A crossed roller bearing, 36 mm outside, carries the output of a small robot joint, and this ring keeps its outer race from moving along the axis. Taking the bearing's top face as zero, the surrounding housing is 50 mm in diameter and ends 0.6 mm higher, six M2.5 screws pass through it on a 44 mm circle, and their heads must stay below 5 mm. The race may be up to 0.12 mm narrower than its nominal 8 mm and must still be held tight, while the inner race, which turns, has to stay free; the yearly need is 300.

The ring has to press on the race before it meets the housing. A lip of 35.9 mm diameter and 0.8 mm length drops into the housing's bore above the bearing, so the flange starts 0.2 mm above the housing. With the narrowest race 0.08 mm is still left, and the screws always load the bearing first.

The opening is 32 mm, so the lip touches only the outer race. The flange matches the housing at 50 mm and is 1.2 mm thick, which puts the top of the 2.5 mm screw heads at 4.5 mm.

The screws pull about 4 mm outside the edge of the lip and so bend this thin flange. That is why it is 7075-T6 and not a softer grade. It is turned, and the six 2.7 mm holes are drilled afterwards.

The model, in CadQuery:

```python
"""Small clamp ring. Z is the joint's axis, and the bearing's top face lies at z = 19, with the flange above it."""

import cadquery as cq

CLEAR = {1.6: 1.8, 2: 2.2, 2.5: 2.7, 3: 3.2, 4: 4.3, 5: 5.3, 6: 6.4}  # ISO 273, fine; for M1.6 medium
LEAD_IN = 0.3
GEAR_SEAT = -2
CROSS_W, LIP = 8, 0.8

gear_od, gear_pcd, gear_n, gear_m = 50, 44, 6, 2.5
cup_len = 11
cross = (20, 36)
clamp_t = 1.2

cup_top = GEAR_SEAT + cup_len
cross_z = cup_top + 2
cross_top = cross_z + CROSS_W

small_clamp = (
    cq.Workplane("XY", origin=(0, 0, cross_top + LIP))
    .circle(gear_od / 2)
    .extrude(clamp_t)
    .edges("%CIRCLE")
    .chamfer(LEAD_IN)
    .faces("<Z")
    .workplane(origin=(0, 0, 0))
    .circle((cross[1] - 0.1) / 2)
    .extrude(LIP)
    .faces(">Z")
    .workplane(origin=(0, 0, 0))
    .hole(cross[1] - 4)
)

# a lead-in on every outer corner
small_clamp = small_clamp.faces("<Z").edges().chamfer(LEAD_IN)
small_clamp = small_clamp.faces(">Z").edges(cq.selectors.RadiusNthSelector(0)).chamfer(LEAD_IN)

small_clamp = (
    small_clamp.faces(">Z")
    .workplane(origin=(0, 0, 0))
    .polarArray(gear_pcd / 2, 0, 360, gear_n)
    .hole(CLEAR[gear_m])
)

result = small_clamp
```
